- Output shaft of a robot arm's elbow: a worm wheel turns it, and the forearm's two side plates are fixed to its ends. Positions are from its middle.
- Worm wheel: bore 45 mm, from -12 to 12, with two opposite keys, 10 x 8 and 22 long, square-ended.
- Bearings of 45 mm bore at 25 to 32 on each side, with loose spacers between all pieces.
- Side plates bear on the ends at -45 and 45. Each has three M6 countersunk screws and three 8 mm dowels, alternating every 60° on a 32 mm circle. The dowels reach 14 mm into the shaft. Their holes get the last reaming through plate and shaft, screwed together, and the three pieces are marked and stay a set.
- Torque: 260 N m rated, 400 N m peak, shared by both plates.
- It rides far out on the arm, so mass counts.
- Enclosed, greased at the wheel; 60 a year.

At 45 mm the shaft is stout for its torque, so the joints decide. Peak torque puts 400 / (2 x 0.0225) = 8.9 kN on each key, and 8.9 kN over 22 x 5 mm is 81 MPa. Aluminium 7075 bears that well and saves about 0.6 kg against steel.

It is turned 90 mm long and 0.04 under 45 mm, so that wheel, spacers and bearings slide on from either end. With no collar, both ends are alike. The keyseats are 32 mm long: a round cutter leaves 22 mm of straight side, which is what the square keys need.

At each end, three reamed holes take the dowels, which carry the torque with 4.2 kN apiece at peak. The tapped holes between them only clamp. Both are 15 mm deep. The dowel holes leave 2.5 mm of metal to the outside. A 14 mm bore takes out a further 39 g where the torsion is lowest.

CAD program (CadQuery, mm):

```python
"""Elbow shaft."""

import math
import cadquery as cq


def polar(radius, angle, centre=(0, 0)):
    return centre[0] + radius * math.cos(math.radians(angle)), centre[1] + radius * math.sin(math.radians(angle))


def circle_of(diameter, count, start=0, centre=(0, 0)):
    return [polar(diameter / 2, start + 360 * k / count, centre) for k in range(count)]


LEAD_IN = 0.5  # chamfer on shaft ends, spigots and seats
SLIP = 0.04
THREAD = {3: 0.5, 4: 0.7, 5: 0.8, 6: 1, 8: 1.25, 10: 1.5, 12: 1.75}  # ISO coarse pitches
KEYS = {3: (3, 1.8, 1.4), 4: (4, 2.5, 1.8), 5: (5, 3, 2.3), 6: (6, 3.5, 2.8), 8: (7, 4, 3.3), 10: (8, 5, 3.3)}  # DIN 6885 width: height, depth in shaft and hub
BOTH_SIDES = (0, 180)  # two keys, where one would be crushed
FOREARM_Y = 45
ELBOW_SCREWS, ELBOW_DOWELS = circle_of(32, 3, 90), circle_of(32, 3, 30)  # the dowels carry the torque


def sink(body, spots, section):
    """Holes of a stepped section, as (diameter, depth), in both ends of the shaft."""
    points = [(0, 0), *((d / 2, -depth) for d, depth in section)]
    tool = cq.Workplane("XZ").polyline(points).close().revolve(360, (0, 0, 0), (0, 1, 0))
    for x, y in spots:
        hole = tool.translate((x, y, FOREARM_Y))
        body = body.cut(hole).cut(hole.mirror("XY"))
    return body


def tapped(body, spots, m, depth):
    """Blind threads, tapped half a pitch and drilled three pitches deeper."""
    core, cut, end = round(m - THREAD[m] + 0.01, 1), round(depth + THREAD[m] / 2, 1), depth + 3 * THREAD[m]
    return sink(body, spots, [(m, 0), (m, cut), (core, cut), (core, end), (0, end + core / 2 / math.tan(math.radians(70)))])


def reamed(body, spots, d, depth):
    """Blind holes for dowels, which end in the drill's point."""
    return sink(body, spots, [(d, 0), (d, depth), (d - 0.2, depth), (d - 0.2, depth + 0.5), (0, depth + 0.5 + (d - 0.2) / 2 / math.tan(math.radians(70)))])


def keyseat(body, d, width, length, z, angles=(0,)):
    key = (
        cq.Workplane("YZ", origin=(d / 2 - KEYS[width][1], 0, z))
        .slot2D(length, width, 90)
        .extrude(d / 2 + KEYS[width][1])
    )
    for angle in angles:
        body = body.cut(key.rotate((0, 0, 0), (0, 0, 1), angle))
    return body


shaft = (
    cq.Workplane("XY", origin=(0, 0, -FOREARM_Y))
    .circle((45 - SLIP) / 2)
    .circle(14 / 2)
    .extrude(2 * FOREARM_Y)
    .faces("<Z or >Z")
    .edges()
    .chamfer(LEAD_IN)
)
shaft = keyseat(shaft, 45, 10, 32, 0, BOTH_SIDES)
shaft = tapped(shaft, ELBOW_SCREWS, 6, 15)
shaft = reamed(shaft, ELBOW_DOWELS, 8, 15)

result = shaft
```
